- Purpose: pulls the moving end of a cable drag chain along with a carriage that hangs under a bridge.
- Datum: the carriage plate's upper face, and the bridge's middle line. The plate is 40 mm thick and ends 690 mm from that line. It can be drilled.
- The bridge's rail reaches 598 mm out. Roller blocks leave 525 mm free along the travel at this place.
- The bridge's top lies 637 mm up. The chain lies on it, 300 mm from the middle line, and folds back over itself 500 mm higher.
- The chain's end bracket stands on this piece. Its two M6 screws are 267 mm apart, square to the travel, and reach 12 mm in.
- Load: about 200 N along the travel and 300 N down.
- Indoors; 40 needed a year.

The chain's end must sit 1,137 mm above the carriage plate and 300 mm from the bridge's middle, but the only way up is outside the rail. That asks for an upright with an arm over the bridge.

One L-shaped piece of 25 mm S355 plate, plasma-cut, does it without a weld. The upright is 80 mm wide and stands 646 mm out, which leaves 8 mm to the rail and 4 mm to the plate's edge. The arm is 60 mm deep and reaches 500 mm inward from the upright's middle. A 30 mm radius eases the inner corner.

The tow force bends the plate across its thin side: 200 N × 1,137 mm over 8,330 mm³ is 27 MPa. The top sways some 5 mm, which a chain tolerates.

A plasma cut through 25 mm isn't square: 1° at the foot would lean the top by 20 mm. The foot and the arm's top edge are therefore cut 2 mm over and milled to size, square to the plate's faces. The foot's grip needs this too. Tow force and chain weight pull at its edge with 27 + 4 = 31 MPa, which over 2,000 mm² takes 62 kN of clamping, or 31 kN from each M12 screw. The screws are therefore of class 12.9: each gives about 67 kN at its full torque, and still 42 kN at the low end of a torque wrench's scatter, but only on a flat face. Class 8.8, with 40 kN and 25 kN, could let the foot's edge lift.

Two M12 holes in the foot and two M6 in the arm's top edge are then drilled in a jig and tapped.

CAD program (build123d, mm):

```python
"""Tow bracket. The origin is the middle of the foot's edge, on the carriage plate's upper face and 646 out from the bridge's middle line.
x points in toward that line, y up, and z along the travel, through the plate's thickness."""

from dataclasses import dataclass
from build123d import *

X, Y, Z = Vector(1, 0, 0), Vector(0, 1, 0), Vector(0, 0, 1)
CLEAR = {3: 3.4, 4: 4.5, 5: 5.5, 6: 6.6, 8: 9, 10: 11, 12: 13.5, 16: 17.5, 20: 22, 24: 26}


def facing(origin, normal, along=None):
    """A face that looks along normal."""
    return Plane(origin, x_dir=along or (Y if abs(normal.X) > 0.9 else X), z_dir=normal)


def level(z, normal=Z):
    return facing((0, 0, z), normal)


def grid(xs, ys):
    return [(x, y) for x in xs for y in ys]


@dataclass
class Holes:
    """Holes into a face. spot: the diameter and height of a counterbore or spot face above it."""
    face: Plane
    spots: list
    d: float
    depth: float
    kind: str = "drill"  # or "tap", "ream", "notch"
    spot: tuple = None

    def places(self, frame=Location(), above=0):
        return [frame * self.face.location * Pos(x, y, above) for x, y in self.spots]


TUBE_L = 2572
FOOT_T = 25
CAP_T = 38
GROUT_T = 15
SHIM_T = 5
LOWER_H = 160
WEB_H = 725
UPPER_H = 110
RUNWAY_Z = GROUT_T + FOOT_T + TUBE_L + CAP_T + SHIM_T
WEB_Z = RUNWAY_Z + LOWER_H
RUNWAY_TOP = WEB_Z + WEB_H + UPPER_H
RAIL_T = 29.5
BED_T = 20
BLOCK_H = 204
PLATE_T = 40
CHAIN_R, CHAIN_Y, CHAIN_INSIDE, CHAIN_BAND, CHAIN_H = 250, 300, 250, 17, 84
CHAIN_BANDS = [s * (CHAIN_INSIDE + CHAIN_BAND) / 2 for s in (-1, 1)]
CHAIN_END_HOLES = Holes(level(48), grid([0], CHAIN_BANDS), CLEAR[6], 48, spot=(11, CHAIN_H - 48))


def chain_taps(origin, normal, along, depth):
    return Holes(facing(origin, normal, along), CHAIN_END_HOLES.spots, 6, depth, "tap")


BRIDGE_H = 500
BOLSTER_H = 120
TRUCK_Z = RUNWAY_TOP + BED_T + (RAIL_T + BLOCK_H) / 2
BRIDGE_Z = TRUCK_Z + PLATE_T + BOLSTER_H
CARRIAGE_Z = BRIDGE_Z - BED_T - (RAIL_T + BLOCK_H) / 2
TOW_W, TOW_H, TOW_REACH, TOW_T, TOW_Y = 80, round(BRIDGE_Z + BRIDGE_H + 2 * CHAIN_R - CARRIAGE_Z), 500, 25, 646  # the bracket that tows a carriage's chain
TOW_HOLES = Holes(facing((0, 0, TOW_T / 2), -Y), grid((-20, 20), [0]), 12, 25, "tap")
TOW_CHAIN_HOLES = chain_taps((TOW_Y - CHAIN_Y, TOW_H, TOW_T / 2), Y, Z, 16)


def half_section(points):
    """A sketch through (radius, z) points, to revolve about z."""
    with BuildSketch(Plane.XZ) as sketch:
        Polygon(*points, align=None)
    return sketch.sketch


def drum(face, points):
    """A solid of revolution through (radius, depth) points behind a face."""
    with BuildPart() as solid:
        revolve(half_section([(0, -points[-1][1]), *[(r, -z) for r, z in points[::-1]], (0, -points[0][1])]), Axis.Z)
    return face.location * solid.part


def plugs(face, spots, d, depth):
    """Cylinders that reach into a face; a negative depth stands on it."""
    return [Solid.make_cylinder(d / 2, abs(depth), Plane(face.location * Pos(x, y, min(0, -depth)))) for x, y in spots]


def drill(*patterns):
    cuts = [cut for holes in patterns if holes.kind != "notch" for cut in plugs(holes.face, holes.spots, holes.d, holes.depth)]
    cuts += [cut for holes in patterns if holes.spot for cut in plugs(holes.face, holes.spots, holes.spot[0], -holes.spot[1])]
    cuts += [drum(holes.face, [(holes.d / 2, -1), (holes.d / 2, holes.depth), (holes.d / 50, holes.depth + 0.29 * holes.d)]) for holes in patterns if holes.kind == "notch"]
    if cuts:
        add(cuts, mode=Mode.SUBTRACT)


def frame(origin, normal=Z, along=None):
    return facing(origin, normal, along).location


half, under = TOW_W / 2, TOW_H - 60
with BuildPart() as bracket:
    with BuildSketch() as outline:
        Polygon((-half, 0), (half, 0), (half, under), (TOW_REACH, under), (TOW_REACH, TOW_H), (-half, TOW_H), align=None)
        fillet(outline.vertices().sort_by_distance((half, under, 0))[0], 30)
    extrude(amount=TOW_T)
    drill(TOW_HOLES, TOW_CHAIN_HOLES)

result = bracket.part
```
